- Half of a robot's wrist pivot: one stub on each side of the hand, with the space between them kept free for a muscle's rod.
- Datum: the outer face of the fixed side strip, measured inward.
- A flanged ball bearing of 8 mm bore lies from 0.1 to 5.1 mm. Its inner ring is 10.7 mm across.
- The hand's block has a cheek from 6 to 11 mm, with an 8 mm bore. Beyond 11 mm the muscle's rod moves.
- The stub turns with the hand, from −20° to 70°.
- On one side, an encoder reads a 6 × 2.5 mm disc magnet whose face lies at 0. Both sides should use the same part.
- Load: 280 N across each stub, half of the muscle's 470 N and the spring's 81 N.
- Indoors; 24 a year.

A pin right through would block the muscle's rod, so each side gets a stub 11 mm long that ends flush with the inside of its cheek. There is little room for a screw in 5 mm of cheek. The inner end is therefore 8.03 mm across and pressed into the 8 mm bore, with a small chamfer to start it.

The outer end is 7.99 mm, to slide into the bearing. Between the two, a collar 10.5 mm across and 0.8 mm thick rests on the cheek and sets the depth of the press. It leaves 0.1 mm beside the bearing and can touch only the inner ring.

From cheek to bearing centre is 3.4 mm, so bending is 280 × 3.4/50 = 19 MPa. Strength is no issue; the magnet chooses the material. Stainless 303 hardly affects its field, so the disc sits flush in a pocket 2.5 mm deep.

CAD program (CadQuery, mm):

```python
"""Wrist stub. Pressed into one cheek of the wrist block, so that the muscle's rod can pass the axis.
z = 0 is the outer face of the side strip, and z points outward: the brief's depths are negative here."""

import cadquery as cq

SLIP = 0.01
END_PLAY, COLLAR, COLLAR_RISE = 0.1, 0.8, 2.5  # beside a bearing's inner ring; the collar that meets that ring, thick and larger than its pin
BEARINGS = {"F688": (8, 16, 5, 18, 1.1)}  # bore, outside, width, flange, its thickness
FLANGE_ROOM = {kind: size[4] + END_PLAY for kind, size in BEARINGS.items()}
MAGNET_D = 6
MAGNET_T = 2.5
STRIP_IN = 12
STRIP_T = 4
WRIST_SLOT = 10
WRIST_HALF = STRIP_IN - FLANGE_ROOM["F688"] - COLLAR


def turned(profile):
    """A profile of (diameter, height) revolved."""
    return (
        cq.Workplane("XZ")
        .polyline([(d / 2, z) for d, z in profile])
        .close()
        .revolve(360, (0, 0, 0), (0, 1, 0))
    )


def magnet_seat(z, way, proud=0):
    """The end of a turned profile with the pocket for an encoder magnet whose face lies at z."""
    return [(MAGNET_D + 0.1, z + way * proud), (MAGNET_D + 0.1, z + way * MAGNET_T), (0, z + way * MAGNET_T)]


def collar(d, z):
    """In a rising profile: the collar, with its top at z, that keeps a pin between its block and its bearing."""
    return [(d - SLIP, z - COLLAR), (d + COLLAR_RISE, z - COLLAR), (d + COLLAR_RISE, z), (d - SLIP, z)]


face, end, seat = WRIST_HALF - STRIP_IN - STRIP_T, WRIST_SLOT / 2 - STRIP_IN - STRIP_T, 8.03
stub = turned([
    (0, end), (7.4, end), (seat, end + 0.3), (seat, face),
    *collar(8, face + COLLAR)[1:],
    (8 - SLIP, -0.3), (7.4, 0),
    *magnet_seat(0, -1),
])

result = stub
```
